While a welding tractor runs, its operator corrects the height of the head by hand. A vertical screw with a handwheel at each end does this.

- The screw turns in two plain bushes of 10 mm bore, in bars whose inner faces are 180 mm apart and outer faces 204 mm apart. The bushes' end faces lie flush inside.
- Weight to carry: 250 N, on the lower bush. The head must stay where it is left.
- The nut is 22 mm long and travels 112 mm, to the inner face of the upper bar. Its thread will follow yours. Below it, the screw passes a 16 mm hole.
- The screw enters the nut from below, before the bars go on.
- Handwheels: 10 mm bore, 28 mm deep, starting 0.2 mm outside the bars. Each has a cross hole for a 4 mm pin, 8.5 mm from its inner end.
- Flux dust. 300 a year.

To hold without a lock, the thread must be self-locking. Tr14 x 3 has a lead angle of 4.4 degrees against a friction angle of 8.8 at 0.15, and lifting 250 N takes about 0.4 N m in the thread. At 14 mm it also clears the 16 mm hole.

The screw is turned from bright free-cutting bar, 256 mm long. Journals of 9.95 mm run in the bushes and carry on into the handwheels. The shoulders are 179.8 mm apart, which leaves 0.2 mm of end play.

A thread that ran out at the lower shoulder would leave a broken ring to stand on. So the foot is a plain collar, 14 mm across and 4 mm high, which bears on the bush at about 6 MPa. Above it, a 5 mm relief of 10 mm diameter gives the threading tool its run-out. The upper end is threaded right to the shoulder, so the nut can go on there and travel the full way.

Cross holes of 4 mm lie 110.7 mm from the middle.

The model, in CadQuery:

```python
"""Lift screw. Tr14 x 3."""

import math
import cadquery as cq

SIDES = (-1, 1)
RUN = 0.05
HANDWHEEL_PIN = 8.5
JOURNAL_D = 10
END_PLAY = 0.2
BACK_Z = (315, 519)
BAR_T = 12
LIFT_D = 14
LIFT_LEAD = 3
EDGE = 0.5


def trapezoid_groove(d, lead, start, end):
    """The groove of an ISO 2904 thread, one solid per turn. It passes +x at each whole lead from z = 0."""
    mean = d / 2 - lead / 4
    outer, root = mean + lead / 4 + 0.3, mean - lead / 4 - 0.25

    def half(r):
        return lead / 4 + (r - mean) * math.tan(math.radians(15))

    turn = (
        cq.Workplane("XZ")
        .polyline([(root, -half(root)), (outer, -half(outer)), (outer, half(outer)), (root, half(root))])
        .close()
        .sweep(cq.Workplane(obj=cq.Wire.makeHelix(lead, lead, mean)), isFrenet=True)
        .val()
    )
    turns = range(math.floor(start / lead) - 1, math.ceil(end / lead) + 1)
    return cq.Workplane().newObject([turn.moved(cq.Location((0, 0, lead * k))) for k in turns])


LIFT_HALF = (BACK_Z[1] - BACK_Z[0]) / 2
LIFT_THREAD = LIFT_HALF - BAR_T - END_PLAY / 2
LIFT_COLLAR = (4 - LIFT_THREAD, 9 - LIFT_THREAD)


def lift_screw_blank():
    end = LIFT_HALF + 26
    journal, neck, thread = (JOURNAL_D - RUN) / 2, JOURNAL_D / 2, LIFT_D / 2
    blank = (
        cq.Workplane("XZ")
        .polyline(
            [
                (0, -end),
                (journal - EDGE, -end),
                (journal, -end + EDGE),
                (journal, -LIFT_THREAD),
                (thread - EDGE, -LIFT_THREAD),
                (thread, -LIFT_THREAD + EDGE),
                (thread, LIFT_COLLAR[0] - EDGE),
                (thread - EDGE, LIFT_COLLAR[0]),
                (neck, LIFT_COLLAR[0]),
                (neck, LIFT_COLLAR[1]),
                (thread - EDGE, LIFT_COLLAR[1]),
                (thread, LIFT_COLLAR[1] + EDGE),
                (thread, LIFT_THREAD - EDGE),
                (thread - EDGE, LIFT_THREAD),
                (journal, LIFT_THREAD),
                (journal, end - EDGE),
                (journal - EDGE, end),
                (0, end),
            ]
        )
        .close()
        .revolve(360, (0, 0, 0), (0, 1, 0))
    )
    # For the handwheels' cross pins.
    wheel_holes = (
        cq.Workplane("YZ")
        .pushPoints([(0, s * (LIFT_HALF + END_PLAY / 1 + HANDWHEEL_PIN)) for s in SIDES])
        .circle(4 / 2)
        .extrude(JOURNAL_D, both=True)
    )
    return blank.cut(wheel_holes)


result = lift_screw_blank().cut(trapezoid_groove(LIFT_D, LIFT_LEAD, LIFT_COLLAR[1], LIFT_THREAD))
```
